- Houses a field carrier's electrics under a deck hatch, to IP54.
- Datum: middle of the underside; x right, y forward, z up (mm).
- Crossmembers at y = ±155 reach down to z = 116. The deck is at z = 166.
- An equipment plate, 814 × 262, goes in from above. Contents and cables reach z = 130 and weigh about 8 kg. Motor controllers shed heat through the floor.
- Four M6 rubber mounts: (±240, ±115).
- Rear wall, z = 90: M25 at x = ±195; M16 at −64, −32, 0, 32, 300. At z = 50: M16 at −72.
- Front wall, z = 90: M16 at 0, ±30, ±60, ±90. At z = 50: M22 at 145, −150; M16 at 370.
- Both ends: M16 at y = 25, z = 90; M25 at y = −20, z = 50.
- Left end also, y = −80 and −115: M12 at z = 90, M16 at z = 50.
- A gasketed lid closes it.
- 30 a year.

The box must seal, shed heat and fit between two tubes. I fold it from 2 mm aluminium 5052-H32, which conducts the controllers' heat away through the floor. The corners are welded shut and dressed before the paint, so the only openings are those for fittings.

It measures 840 × 280 × 145 mm, and 888 mm long over the lid's ears. The equipment plate drops in with 11 mm free at each end and 7 mm at each side. The height clears the cables by 15 mm and leaves 21 mm under the deck for lid and gasket.

The long walls stand 15 mm from the crossmembers, too close for a flange. The lid's six fixings therefore sit on ears folded outward at the two short ends, with 8.7 mm holes for clinch nuts.

All wall openings are laser-cut in the flat sheet, 0.3 to 0.5 mm over thread size. Four 6.6 mm holes in the floor take the mounts' studs.

The part in build123d (millimetres):

```python
"""Control box."""

from math import hypot
from build123d import *

SIDES = (1, -1)  # right, left
DRIVE_Y = 1380
BOX_W, BOX_L, BOX_H, BOX_T, BOX_Y, BOX_Z, BOX_EAR = 840, 280, 145, 2, 1400, 600, 22
LID_SCREW_YS = (-110, 0, 110)
MOUNT_X = 240
MOUNT_Y = 115
GLAND_Z, MOTOR_GLAND_Z = 690, 650
MOTOR_GLAND_Y, FEEDBACK_GLAND_Y, ROOF_SOCKET_YS = DRIVE_Y - BOX_Y, 25, (-80, -115)
BATTERY_GLAND_X, STEERING_GLAND_X, REAR_GLAND_XS, FRONT_GLAND_XS = 195, -72, (-32, 0, 32, -64), (30, 60, 90)
ISOLATOR_X, CHARGE_X, ANTENNA_X, VENT_X, WALL_Z = 145, -150, 370, 300, 650
LOW = (Align.CENTER, Align.CENTER, Align.MIN)
X, Y, Z = Vector(1, 0, 0), Vector(0, 1, 0), Vector(0, 0, 1)


def holes(d, starts, way, depth):
    with Locations(*[Plane(start, z_dir=way) for start in starts]):
        Cylinder(d / 2, depth, align=LOW, mode=Mode.SUBTRACT)


def pad(w, l, z0, z1, r=0, centre=(0, 0), mode=Mode.ADD):
    with BuildSketch(Plane.XY.offset(z0)) as outline:
        with Locations(centre):
            RectangleRounded(w, l, r) if r else Rectangle(w, l)
    extrude(outline.sketch, amount=z1 - z0, mode=mode)


def outline_of(corners, plane=Plane.XY):
    """A face through corners (x, y) or (x, y, radius)."""
    with BuildSketch(plane) as face:
        Polygon(*[c[:2] for c in corners], align=None)
        for x, y, r in (c for c in corners if len(c) == 3):
            fillet(face.vertices().sort_by_distance((x, y, 0))[0], r)
    return face.sketch


def panel(corners, t, plane=Plane.XY, mode=Mode.ADD):
    extrude(outline_of(corners, plane), amount=t, dir=plane.z_dir, mode=mode)


def past_bend(plane, a, b, angle, t):
    """The axis of a bend that starts on the edge a to b (the sheet lies to its left), and the plane of the wall after it: x along the edge from b to a, y away from the bend."""
    a, b = plane.from_local_coords(a), plane.from_local_coords(b)
    axis = Axis(b + plane.z_dir * (2 * t if angle > 0 else -t), (a - b) * (1 if angle > 0 else -1))
    swing = lambda v: v.rotate(Axis((0, 0, 0), axis.direction), abs(angle))
    return axis, Plane(axis.position + swing(b - axis.position), x_dir=a - b, z_dir=swing(plane.z_dir))


def flange(plane, a, b, angle, t, wall, r=0):
    """A bend with an inner radius of t and the wall after it: a length, or its corners. Gives the wall's plane."""
    axis, after = past_bend(plane, a, b, angle, t)
    revolve(Face(Wire.make_polygon([plane.from_local_coords(p) for p in ((*a, 0), (*b, 0), (*b, t), (*a, t))])), axis, abs(angle))
    edge = hypot(b[0] - a[0], b[1] - a[1])
    panel(wall if isinstance(wall, list) else [(0, 0), (edge, 0), (edge, wall, r)[:3 if r else 2], (0, wall, r)[:3 if r else 2]], t, after)
    return after


def wall_spot(wall, along, z):
    """A point on the outside of the box's wall that faces this way, from the middle of its underside."""
    return Vector(wall.X * BOX_W / 2 + abs(wall.Y) * along, wall.Y * BOX_L / 2 + abs(wall.X) * along, z - BOX_Z), wall


GLANDS = {  # thread, bore as tightened, places; each seals on one round cable
    "Battery gland": (25, 10.6, [wall_spot(-Y, s * BATTERY_GLAND_X, GLAND_Z) for s in SIDES]),
    "Feedback gland": (16, 7.7, [wall_spot(X * s, FEEDBACK_GLAND_Y, GLAND_Z) for s in SIDES]),
    "Sensor gland": (16, 5.4, [wall_spot(Y, s * x, GLAND_Z) for s in SIDES for x in FRONT_GLAND_XS] + [wall_spot(-Y, x, GLAND_Z) for x in REAR_GLAND_XS] + [wall_spot(Y, 0, GLAND_Z)]),
    "Motor gland": (25, 15, [wall_spot(X * s, MOTOR_GLAND_Y, MOTOR_GLAND_Z) for s in SIDES]),
    "Steering gland": (16, 8.6, [wall_spot(-Y, STEERING_GLAND_X, MOTOR_GLAND_Z)]),
}
WALL_UNITS = {  # hole, places
    "Isolator": (22.5, [wall_spot(Y, ISOLATOR_X, WALL_Z)]),
    "Charging socket": (22.5, [wall_spot(Y, CHARGE_X, WALL_Z)]),
    "Antenna": (16.3, [wall_spot(Y, ANTENNA_X, WALL_Z)]),
    "Vent plug": (16.3, [wall_spot(-Y, VENT_X, GLAND_Z)]),
    "Solar socket": (12.3, [wall_spot(-X, y, GLAND_Z) for y in ROOF_SOCKET_YS]),
    "Camera socket": (16.3, [wall_spot(-X, y, WALL_Z) for y in ROOF_SOCKET_YS]),
}
LID_SCREWS = [(s * (BOX_W / 2 + 13), y) for s in SIDES for y in LID_SCREW_YS]
MOUNTS = [(s * MOUNT_X, k * MOUNT_Y) for s in SIDES for k in SIDES]

t = BOX_T
x, y, h, lap = BOX_W / 2 - 2 * t, BOX_L / 2 - 2 * t, BOX_H - 2 * t, t - 0.2  # the corners are welded shut and dressed before the coat; drawn open
with BuildPart() as part:
    pad(2 * x, 2 * y, 0, t)
    for s in SIDES:
        flange(Plane.XY, (s * x, s * y), (-s * x, s * y), 90, t, [(0, 0), (2 * x, 0), (2 * x, t), (2 * x + lap, t), (2 * x + lap, h), (-lap, h), (-lap, t), (0, t)])
        top = (2 * y + lap, h - 2 * t), (-lap, h - 2 * t)
        end = flange(Plane.XY, (s * x, -s * y), (s * x, s * y), 90, t, [(0, 0), (2 * y, 0), (2 * y, t), (2 * y + lap, t), *top, (-lap, t), (0, t)])
        flange(end, *top, -90, t, BOX_EAR, 4)
    for d, places in [(thread + 0.3, places) for thread, _, places in GLANDS.values()] + list(WALL_UNITS.values()):
        for spot, wall in places:
            holes(d, [spot], -wall, t)
    holes(6.6, MOUNTS, Z, t)
    holes(8.7, [(*p, BOX_H) for p in LID_SCREWS], -Z, t)

result = part.part
```
